Inside a robot's forearm, an intermediate belt wheel turns on an upright stud. This piece holds the stud and lets the fitter tension the belt by shifting it 3 mm each way along the arm. It lies on a milled seat, 64 mm along the arm and 101 mm across, with four M4 threads at 12 mm ahead of and behind the stud's middle position and 43 mm to each side.

The stud has a Ø14 foot and is held by one M4 screw down its centre. An Ø80 wheel turns above and is already fitted when the belt is tensioned. Allow 270 N of side pull, 11 mm above the piece. Four hundred are made each year.

A flat plate does this job, laser cut from S235, 46 × 99 mm with 5 mm corners. Four slots, 4.5 mm wide with 6 mm of travel, give the 3 mm each way.

The width comes from the wheel. Screws at 43 mm to the side stand just outside its Ø80, even with the plate pushed to either end, so a key reaches them from above with the wheel in place.

The plate is 6.35 mm thick because the stud's screw threads straight into it. That gives a thread of nine turns, and no nut is needed underneath, where the plate must lie flat. The pull of 270 N acts 11 mm above the plate, and so 17.35 mm above the seat, which makes 4.7 N m. It tips the plate along the arm, where the screws stand only 24 mm apart: 195 N on a pair, or 98 N a screw. The pull also runs along the slots, so friction alone keeps the plate from sliding. An M4 screw clamps with 2 kN or more, and at a friction of 0.15 four of them hold 1200 N. The screws bear both without trouble.

The part in build123d (millimetres):

```python
"""Idler plate."""

import math
from dataclasses import dataclass
from build123d import *

DRAFT = 1  # degrees; the default angle of lean()
THREAD = {3: (0.5, 2.5, 3.4), 4: (0.7, 3.3, 4.5), 5: (0.8, 4.2, 5.5), 6: (1, 5, 6.6), 8: (1.25, 6.8, 9)}


@dataclass(frozen=True)
class Holes:
    """Like holes at points (x, y), entered at height z and drilled along way (-1 down, 1 up)."""
    at: tuple
    z: float
    way: int
    d: float
    depth: float
    kind: str = "drill"  # drill, tap or ream
    blind: bool = False
    cbore: tuple = ()  # diameter and depth
    sink: float = 0  # chamfer at the mouth

    @property
    def core(self):
        return {"drill": self.d, "tap": THREAD.get(self.d, (0, 0))[1], "ream": self.d - 0.2}[self.kind]

    @property
    def core_depth(self):
        return self.depth + (self.blind and {"drill": 0, "tap": 3 * THREAD.get(self.d, (0,))[0], "ream": 1}[self.kind])


def both_sides(*points):
    return tuple((x, side * y) for x, y in points for side in (-1, 1))


def clear(d):
    return THREAD[d][2]


def lean(height, angle=DRAFT):
    return height * math.tan(math.radians(angle))


IDLER_SLOTS = both_sides((-12, 43), (12, 43))
SLOT_TRAVEL = 6
IDLER_PLATE_L, IDLER_PLATE_W, IDLER_PLATE_T = 46, 99, 6.35
IDLER_TAP = Holes(((0, 0),), IDLER_PLATE_T, -1, 4, IDLER_PLATE_T, "tap")


def revolved(outside, inside, blends=()):
    """A turned shape from its outer and inner outline, each (r, z) with z rising; blends: (corner, radius)."""
    with BuildPart() as part:
        with BuildSketch(Plane.XZ) as section:
            with BuildLine():
                Polyline(*outside, *inside[::-1], close=True)
            make_face()
            for corner, radius in blends:
                fillet(section.vertices().sort_by_distance((*corner, 0))[0], radius)
        revolve(axis=Axis.Z)
    return part.part


def drill(*patterns, on=Plane.XY):
    """Cuts hole patterns; threads stand at their major diameter, blind holes end in the drill's point."""
    for h in patterns:
        steps = [(h.cbore[0] / 2, 0), (h.cbore[0] / 2, h.cbore[1]), (h.d / 2, h.cbore[1])] if h.cbore else [(h.d / 2 + h.sink, 0)]
        if h.sink:
            steps.append((h.d / 2, h.sink))
        steps.append((h.d / 2, h.depth))
        if h.core_depth > h.depth:
            steps += [(h.core / 2, h.depth), (h.core / 2, h.core_depth)]
        tip = h.core_depth + (lean(h.core / 2, 31) if h.blind else 0)
        cutter = revolved([(r, h.way * z) for r, z in steps], [(0, 0), (0, h.way * tip)])
        add([on * Pos(x, y, h.z) * cutter for x, y in h.at], mode=Mode.SUBTRACT)


def slots(points):
    with Locations(*points):
        SlotCenterToCenter(SLOT_TRAVEL, clear(4), mode=Mode.SUBTRACT)


def idler_plate_blank():
    with BuildSketch() as blank:
        RectangleRounded(IDLER_PLATE_L, IDLER_PLATE_W, 5)
        slots(IDLER_SLOTS)
    return blank.sketch


with BuildPart() as plate:
    extrude(idler_plate_blank(), IDLER_PLATE_T, dir=(0, 0, 1))
    drill(IDLER_TAP)

result = plate.part
```
